- Job: the therapist pushes it to set one end angle of an elbow machine. It must click into steps and stay put.
- Datum: the slider lever's centre, at the cover's outer face.
- Lever: 4 mm along its travel, 1.2 mm across, top 5.3 mm above the cover. It is too slender to take side load.
- Cover: 2 mm thick, with a slot 2.4 mm wide centred on the lever.
- Scale: a notched steel edge 9.5 mm to one side, the notches' mid-height 2.7 mm above the cover.
- Detent: a bought plunger, 3 mm diameter and 7 mm long, with a 2 mm ball. It pushes with 4.5 to 7.5 N.
- Travel: about 22 mm each way.
- 200 a year, two in each machine.

The plunger pushes sideways with up to 7.5 N, and the lever must not feel it. A tongue under the knob therefore reaches 1.7 mm into the cover's slot and bears on the side away from the scale. It is cut away round the lever, which leaves a short piece at each end. The lever is not wholly spared: the ball pushes 2.7 mm above the cover, and the tongue bears no higher than the cover's face, so up to 7.5 × 2.7 = 20 N mm still tip the knob back. They bend the lever, which is POM, to 20 / (4 × 1.2² / 6) = 21 MPa, about a third of its yield stress. That won't break it, but the lever was to be spared, so this need is missed. The cover must get a rib 4 mm high along the knob's back, and the knob must lose its tongue and be glued on with its back against the rib. The rib then meets the push at the ball's own height, 2.7 mm up, and nothing is left to tip the knob.

The body is 10 mm long and tapers to a nose, so it also points at the angle. The nose ends 9.3 mm from the lever, 0.2 mm short of the scale. A 3.15 mm hole in it takes the plunger, 2.4 mm above the knob's base, which itself floats 0.3 mm over the cover. That puts the ball at the notches' height.

The lever is glued in a 4.3 × 1.5 mm pocket under a 1.2 mm roof. Sintered PA12 forms tongue, pocket and bore together, and the rounded top is easy on a finger.

The model, in build123d:

```python
"""Limit knob. Its nose points to +Y, at the scale, and holds the detent; its tongue takes the detent's push to the side of the cover's slot. z = 0 is the knob's base, 0.3 above the cover's outer face."""

from build123d import *

GLUE_GAP = 0.3  # on the size of a printed peg or pocket
COVER_WALL = 2
LIMIT_SCALE = (58, 10, 2)
LIMIT_PLINTH = 1.7
LIMIT_KNOB, KNOB_BACK, KNOB_LIFT, KNOB_SLOT, KNOB_TONGUE = (10, 12.3, 6.2), 3, 0.3, 2.4, (2.1, 2)
DETENT = (3, 7)
POT_LEVER = (4, 1.2, 7.5)
POT_GAP = 0.2
MAX_Z = (Align.CENTER, Align.CENTER, Align.MAX)


def polygon(points, radius=0):
    """A face through the points, with all corners rounded."""
    with BuildSketch() as flat:
        area = sum(a[0] * b[1] - a[1] * b[0] for a, b in zip(points, [*points[1:], points[0]]))
        Polygon(*(points if area > 0 else points[::-1]), align=None)
        if radius:
            fillet(flat.vertices(), radius)
    return flat.sketch


def facing(origin, normal, across=None):
    """A place on a face whose outward normal is given."""
    return Location(Plane(origin, x_dir=across, z_dir=normal))


KNOB_NOSE = LIMIT_KNOB[1] - KNOB_BACK
DETENT_Z = LIMIT_PLINTH + LIMIT_SCALE[2] / 2 - KNOB_LIFT

long, _, high = LIMIT_KNOB
nose = DETENT[0] / 2 + 1.5
with BuildPart() as knob:
    extrude(polygon([(-long / 2, -KNOB_BACK), (long / 2, -KNOB_BACK), (long / 2, KNOB_BACK), (nose, KNOB_NOSE), (-nose, KNOB_NOSE), (-long / 2, KNOB_BACK)], 1.5), high)
    fillet(knob.edges().group_by(Axis.Z)[-1], 1)
    with Locations((0, (KNOB_TONGUE[0] - KNOB_SLOT) / 2)):
        Box(long - 3, *KNOB_TONGUE, align=MAX_Z)
    with Locations((0, 0, POT_LEVER[2] - POT_GAP - COVER_WALL - KNOB_LIFT)):
        Box(POT_LEVER[0] + GLUE_GAP, POT_LEVER[1] + GLUE_GAP, high, align=MAX_Z, mode=Mode.SUBTRACT)
    Box(POT_LEVER[0] + GLUE_GAP, 2 * KNOB_SLOT, high, align=MAX_Z, mode=Mode.SUBTRACT)
    with Locations(facing((0, KNOB_NOSE, DETENT_Z), (0, 1, 0))):
        Hole((DETENT[0] + GLUE_GAP / 2) / 2, DETENT[1])

result = knob.part
```
